Design the tower of a radio-controlled submarine. It stands on a curved deck cover and floods when the boat dives. Distances run from the tower's middle, forward positive.

- Foot: bonded to a cylinder of 62.5 mm radius, lying lengthwise.
- Flood slots 5.2 mm wide run along both sides, their middles 42 mm from the centre line, and another begins at +70 on the centre line. All must stay open.
- Water enters from below through two 16 mm holes at -34 and +23.
- Roof: flat, 112 mm above the cylinder's axis. It carries a 40 mm hatch rim at +23, held by an M2 screw driven from inside through the hole below, and a 24 mm dome at -27 with a 4 mm peg.
- The M2 screw is 8 mm long and needs at least 4 mm of thread above a 1.5 mm rim floor.
- It must not trap air or hold water high in the boat.
- Quantity: one a year, painted.

Closed, a tower of this size would hold about 0.3 litres of air and lift the boat by its top. It is therefore an open shell with 2 mm walls, and four 4 mm holes in the roof let the air out as water rises from below.

The cover falls away on both sides of its two holes, so with a closed foot about 13 ml of water would stay behind the side walls, up to 8 mm deep. The foot therefore has a notch 6 mm wide and 4 mm high at the middle of each side, where the cover under the shell is lowest, and the water runs out there. Both notches must be kept free of glue.

The oval, tapering shell with a blended foot would otherwise need a mould or long milling. For one piece I print it in PA12 powder and paint it. The top outline is 112 x 54 mm with a 6 mm rounded edge, which leaves a flat 42 mm wide for the 40 mm rim.

The 2 mm roof and the rim's 1.5 mm floor leave 4.5 mm of the screw for the hatch. An 8 mm blend spreads the foot on the cover. It is cut off where it still meets the cover at about 30 degrees, so the printed edge is a wedge and not a feather, and chips less easily.

The model, in build123d:

```python
"""Tower. x runs forward, with the tower's middle at x = 444; z is the height above the axis of the cylinder under its foot."""

from math import cos, pi, sin
from build123d import *

GLUE = 0.1  # bond line of a small seat
CLEAR = {2: 2.2, 2.5: 2.7, 3: 3.4}  # clearance holes
HULL_R = 62.5
PEG_D = 4
TOWER_X, TOWER_TOP, TOWER_WALL, TOWER_EDGE, TOWER_FULLNESS = 444, 112, 2, 6, 2.7
TOWER_BLEND, TOWER_SINK = 8, 1  # the blend meets the cover at about 30 degrees, not in a feather edge
TOWER_ROWS = [(48, 70.5, 35), (TOWER_TOP, 56, 27)]  # height, half length, half width
TOWER_VENTS, VENT_D = [(400, 0), (491, 0), (446, 16), (446, -16)], 4
DRAIN_W, DRAIN_H = 6, 4  # a notch in the foot at the middle of each side, kept free of glue
HATCH_X = 467
DOME_X = 417


def forward(x, y=0, z=0):
    """A place whose z points forward, with its x down and its y to port."""
    return Pos(x, y, z) * Rot(0, 90, 0)


def tower_body(wall):
    with BuildPart() as body:
        for (z, a, b), drop in zip(TOWER_ROWS, (1, wall)):
            with BuildSketch(Plane.XY.offset(z - drop)):
                with BuildLine():
                    turns = [k * pi / 12 for k in range(24)]
                    radii = [(abs(cos(t)) ** TOWER_FULLNESS + abs(sin(t)) ** TOWER_FULLNESS) ** (-1 / TOWER_FULLNESS) for t in turns]
                    Spline([(TOWER_X + (a - wall) * r * cos(t), (b - wall) * r * sin(t)) for t, r in zip(turns, radii)], periodic=True)
                make_face()
        loft(ruled=True)
        fillet(body.faces().sort_by(Axis.Z)[-1].edges(), TOWER_EDGE - wall)
    return body.part


with BuildPart() as tower:
    add(tower_body(0))
    with Locations(forward(TOWER_X)):
        Cylinder(HULL_R - TOWER_SINK, 200)
    foot = max(tower.faces().filter_by(GeomType.CYLINDER), key=lambda face: face.area)
    fillet(foot.inner_wires().edges(), TOWER_BLEND)
    add(tower_body(TOWER_WALL), mode=Mode.SUBTRACT)
    with Locations(forward(TOWER_X)):
        Cylinder(HULL_R + GLUE / 2, 200, mode=Mode.SUBTRACT)
        Cylinder(HULL_R + DRAIN_H, DRAIN_W, mode=Mode.SUBTRACT)  # one disc cuts both drain notches
    with Locations(*[(x, y, TOWER_TOP) for x, y in TOWER_VENTS]):
        Hole(VENT_D / 2, 2 * TOWER_WALL)
    with Locations((DOME_X, 0, TOWER_TOP)):
        Hole(PEG_D / 2 + GLUE, 2 * TOWER_WALL)
    with Locations((HATCH_X, 0, TOWER_TOP)):
        Hole(CLEAR[2] / 2 + 0.1, 2 * TOWER_WALL)

result = tower.part
```
